This internal gear turns a 4 t vehicle's drive wheel, passing up to 2,060 N m from three planets into the wheel's core. It lies in the core's 216 mm bore between a shoulder and a cover 53 mm away; twelve M8 screws on 196 mm run through it, and four 8 mm pins stand in the shoulder on the same circle, midway between screws at 15°, 105°, 195° and 285°. The planets have module 2, 36 teeth and −0.3 profile shift, orbit at 51 mm radius and reach from the shoulder to 39.3 mm; fixed posts fill 166 mm inside them. Semi-fluid grease must drain through two M10 holes in the cover, 94 mm out at 45° and 225°. Yearly need: 200.

From the orbit, the gear needs 36 + 51 = 87 teeth at module 2. Each planet pushes with 2,060/(3 × 0.087) = 7.9 kN on about 39 mm of face.

I turn it from quenched and tempered 42CrMo4 tube and cut the teeth on a gear shaper, for 200 rings a year would never pay for a broach 178 mm across. No hardening follows to pull the ring out of round. Tips end at 169.4 mm: short enough for the planets' root fillets, and 1.7 mm clear of the fixed posts.

The outside is 215.9 mm, a sliding fit in the core. Torque goes through the pins: 2,060/0.098/4 = 5.3 kN each, so the screws only clamp. Their 9 mm holes leave 4.6 mm of steel behind the tooth roots.

Teeth stop 40 mm from the shoulder, just past the planets. Beyond that the bore opens to 180 mm. Two notches, 12.7 mm wide and 10 mm deep, lead from there to the drain holes, which the ring would otherwise nearly close.

The model, in CadQuery:

```python
"""Hub ring gear. Heights count from the wheel's middle: the core's shoulder is at z = 6, the cover at z = 59."""

import math
import cadquery as cq

EDGE, LEAD = 0.5, 1  # broken edge, lead-in chamfer
WIDE_SLIP = 0.1
PRESSURE_ANGLE = 20
CLEARANCE = {3: 3.4, 5: 5.5, 6: 6.6, 8: 9, 10: 11, 12: 13.5}
RING2 = (2, 87, -0.3, -0.1)
JOURNAL_FOOT = 59
SPRING_PIN = (8, 24, 1.5)
SPRING_PINS = 4
DRAIN_R = 94
DRAIN_ANGLES = (45, 225)
DRAIN_NOTCH = (12.7, 10)
CORE_BORE = 216
CORE_SHOULDER = 6
COVER_PCD = 196
COVER_SCREWS = 12
RING2_TEETH_TO, RING2_RELIEF = 46, 180


def polar(r, angle):
    return (r * math.cos(math.radians(angle)), r * math.sin(math.radians(angle)))


def spaced(count, start=0):
    return [start + 360 * k / count for k in range(count)]


def ring_span(gear):
    """Bore and root diameter of a ring gear; its tips are shortened to clear the planets' root fillets."""
    module, teeth, shift, _ = gear
    return module * (teeth - 1.7 + 2 * shift), module * (teeth + 2.5 + 2 * shift)


RING2_TURN = 180 / RING2[1]


def flank(gear, inner, outer, pressure):
    """Radius and half tooth angle at the foot, middle and tip of an involute flank."""
    module, teeth, shift, backlash = gear
    alpha, pitch = math.radians(pressure), module * teeth / 2
    half = (module * (math.pi / 2 + 2 * shift * math.tan(alpha)) - backlash) / (2 * pitch) + math.tan(alpha) - alpha
    radii = [inner / 2 + (outer - inner) / 2 * (k / 2) ** 1.4 for k in range(3)]
    rolls = [math.acos(pitch * math.cos(alpha) / r) for r in radii]
    return [(r, math.degrees(half - math.tan(a) + a)) for r, a in zip(radii, rolls)]


def teeth_outline(plane, gear, inner, outer, turn=0, pressure=PRESSURE_ANGLE):
    """The outline of the opening in a ring gear, with a tooth at turn."""
    (foot, wide), (middle, half), (tip, narrow) = flank(gear, inner, outer, pressure)
    step = 360 / gear[1]
    outline = plane.moveTo(*polar(foot, turn - wide))
    for angle in spaced(gear[1], turn):
        outline = (
            outline.threePointArc(polar(middle, angle - half), polar(tip, angle - narrow))
            .threePointArc(polar(tip, angle), polar(tip, angle + narrow))
            .threePointArc(polar(middle, angle + half), polar(foot, angle + wide))
            .threePointArc(polar(foot, angle + step / 2), polar(foot, angle + step - wide))
        )
    return outline.close()


bore_d, root_d = ring_span(RING2)
outer_r, bore_r, relief_r = (CORE_BORE - WIDE_SLIP) / 2, bore_d / 2, RING2_RELIEF / 2

blank = (
    cq.Workplane("XZ")
    .polyline(
        [
            (outer_r - LEAD, CORE_SHOULDER),
            (outer_r, CORE_SHOULDER + LEAD),
            (outer_r, JOURNAL_FOOT - LEAD),
            (outer_r - LEAD, JOURNAL_FOOT),
            (relief_r + EDGE, JOURNAL_FOOT),
            (relief_r, JOURNAL_FOOT - EDGE),
            (relief_r, RING2_TEETH_TO),
            (bore_r + EDGE, RING2_TEETH_TO),
            (bore_r, RING2_TEETH_TO - EDGE),
            (bore_r, CORE_SHOULDER + EDGE),
            (bore_r + EDGE, CORE_SHOULDER),
        ]
    )
    .close()
    .revolve(360, (0, 0), (0, 1))
)

opening = teeth_outline(
    cq.Workplane("XY", origin=(0, 0, CORE_SHOULDER)), RING2, bore_d - 0.1, root_d, RING2_TURN
).extrude(JOURNAL_FOOT - CORE_SHOULDER)

width, depth = DRAIN_NOTCH
ring = (
    blank.cut(opening)
    .faces(">Z")
    .workplane(origin=(0, 0, JOURNAL_FOOT))
    .polarArray(COVER_PCD / 2, 0, 360, COVER_SCREWS)
    .hole(CLEARANCE[8])
    .faces(">Z")
    .workplane(origin=(0, 0, JOURNAL_FOOT))
    .polarArray(COVER_PCD / 2, 180 / COVER_SCREWS, 360, SPRING_PINS)
    .hole(SPRING_PIN[0])
    # the way to the cover's drain holes
    .faces(">Z")
    .workplane(origin=(0, 0, JOURNAL_FOOT))
    .slot2D(2 * DRAIN_R + width, width, DRAIN_ANGLES[0])
    .cutBlind(-depth)
)

result = ring
```
